40 a year: the moving piece that links an air ram to a syringe plunger and rides on a small rail carriage. Stroke 60 mm, 10 mm/s, 85 N push, 66 N pull.

Datum: ram axis at the rod's end face, y toward the syringe, z up. The rod end has an M5 thread and may sit slightly off line; it must not load the rail. The carriage's top is at z −12, with M3 threads, 3 mm deep, at x ±7.5, y 5 and 15. The plunger's thumb plate is 22 mm across and 2 mm thick, its front face at y 25, with an 18 mm stem behind. It must drop in from above without tools, at any rotation. A damper rod with an M4 end comes in at z 27, at x 14.5 on one ram and x −14.5 on the other. At full stroke a rubber pad stands at x 19, y 29, z 0; the stop against it must be adjustable. The pad sits on a fixed plate at y 32.

Damper and stop act off the ram's axis, so I make one stiff piece, milled from 6061-T6 and anodised. An 11 mm front wall, 48 mm wide, reaches up to the damper. A 26 mm wide nose runs back to y 30.

The rod is held by a 6 × 20 mm shoulder screw in a 6.6 mm hole through a 19.8 mm web. That gives 0.3 mm of play sideways and 0.2 mm endways, so misalignment within that play does not load the rail.

The thumb plate drops into a T-slot 22.4 mm wide and 2.3 mm deep, open at the top with a vee lead-in. The round 18.6 mm stem opening accepts any rotation. A 2.7 mm lip takes the pull.

Damper holes at both x ±14.5 let one yoke serve either ram. An M4 thread at x 19 takes the stop screw. The carriage screws sit in deep counterbores reached from above.

CAD program (build123d, mm):

```python
"""Yoke. Rides on the carriage and floats on the rod's shoulder screw. Its wall takes the stop screw, and the damper's rod on either side"""

from build123d import *

FRONT = (0, -1, 0)
REAR = (0, 1, 0)
SIDES = (-1, 1)
HANGING = (Align.CENTER, Align.CENTER, Align.MAX)
BEHIND = (Align.CENTER, Align.MIN, Align.MIN)
CLEAR = {2.5: 2.9, 3: 3.4, 4: 4.5}
BUFFER_H = 3
BODY_W = 48
BODY_UNDER = 22
DAMPER_X = 14.5
DAMPER_Z = 27
DAMPER_HOLE = 4.8
CAP_SPIGOT = 8
CAP_HEAD = 6.2
BUFFER_SEAT = (9.6, 1)
PISTON_Y = CAP_SPIGOT - BUFFER_SEAT[1] + BUFFER_H
PISTON_L = 19
MAGNET_T = 3
MAGNET_ROOM = MAGNET_T + 0.2
ROD_L = 91.8
CARRIAGE_Y = 134
CARRIAGE_TOP = 10
CARRIAGE_HOLES = (15, 10)
YOKE_Y = PISTON_Y + PISTON_L + MAGNET_ROOM + ROD_L
YOKE_L, YOKE_HALF, YOKE_TOP, YOKE_WEB, YOKE_SCREW_SEAT = 30, 13, 12, 19.8, 5.5
WALL_T, WALL_TOP, WALL_R = 11, 33, 3  # the yoke's front wall
YOKE_UNDER = BODY_UNDER - CARRIAGE_TOP
COUPLING_HOLE = 6.6
COUPLING_HEAD = 11
STOP_X = 19
THUMB_DEPTH, THUMB_SLOT, THUMB_PLAY, STEM_PLAY, THUMB_LEAD_IN = 5, 2.3, 0.4, 0.6, 1.2  # T-slot for the plunger
SHOE_CARRIAGE_Y = 22
BROTH_SYRINGE = dict(bore=20, barrel=21.6, length=94, flange=(37, 24), thumb=22, stem=18, plunger=104.5)  # 20 mL


def at(point, way, x=None):
    """A place whose z axis points out of a face."""
    return Plane(point, x_dir=x, z_dir=way).location


def bored(d, depth):
    """A hole with a flat floor."""
    Cylinder(d / 2, depth, align=HANGING, mode=Mode.SUBTRACT)


def span(u0, u1, v0, v1, mode=Mode.ADD):
    """A rectangle by its edges."""
    with Locations(((u0 + u1) / 2, (v0 + v1) / 2)):
        Rectangle(abs(u1 - u0), abs(v1 - v0), mode=mode)


YOKE_SCREWS, SHOE_SCREWS = ([(x * CARRIAGE_HOLES[0] / 2, middle + y * CARRIAGE_HOLES[1] / 2) for x in SIDES for y in SIDES] for middle in (CARRIAGE_Y - YOKE_Y, SHOE_CARRIAGE_Y))


def open_seat(width, y, depth):
    """A round seat about the y axis, open to the top."""
    with BuildSketch(Plane.XZ.offset(-y)) as seat:
        Circle(width / 2)
        span(-width / 2, width / 2, 0, YOKE_TOP)
    extrude(seat.sketch, amount=depth, dir=REAR, mode=Mode.SUBTRACT)


def yoke_blank(sides, under, top, length, screws, screw_seat, syringe):
    """A front wall, and a nose with a T-slot. The plunger's thumb plate drops in from above, its ribs at any angle."""
    floor = length - THUMB_DEPTH
    with BuildSketch(Plane.XZ) as wall:
        span(*sides, -under, top)
        fillet(wall.vertices(), WALL_R)
    extrude(wall.sketch, amount=WALL_T, dir=REAR)
    with Locations((0, 0, -under)):
        Box(2 * YOKE_HALF, length, under + YOKE_TOP, align=BEHIND)
    open_seat(syringe["thumb"] + THUMB_PLAY, floor, THUMB_SLOT)
    open_seat(syringe["stem"] + STEM_PLAY, floor, THUMB_DEPTH)
    middle, half = floor + THUMB_SLOT / 2, THUMB_SLOT / 2 + THUMB_LEAD_IN
    with BuildSketch(Plane.YZ) as vee:
        Polygon((middle - half, YOKE_TOP), (middle, YOKE_TOP - half), (middle + half, YOKE_TOP), align=None)
    extrude(vee.sketch, amount=YOKE_HALF, both=True, mode=Mode.SUBTRACT)
    with Locations(*[(x, y, top) for x, y in screws]):
        bored(CLEAR[3], top + under)
        bored(CAP_HEAD, top - screw_seat)


with BuildPart() as yoke:
    yoke_blank((-BODY_W / 2, BODY_W / 2), YOKE_UNDER, WALL_TOP, YOKE_L, YOKE_SCREWS, YOKE_SCREW_SEAT, BROTH_SYRINGE)
    with Locations(at((0, YOKE_L, 0), REAR)):
        bored(COUPLING_HOLE, YOKE_L)
        bored(COUPLING_HEAD, YOKE_L - YOKE_WEB)
    with Locations(at((STOP_X, 0, 0), FRONT)):
        bored(4, WALL_T)  # M4
    with Locations(*[at((s * DAMPER_X, 0, DAMPER_Z), FRONT) for s in SIDES]):
        bored(DAMPER_HOLE, WALL_T)

result = yoke.part
```
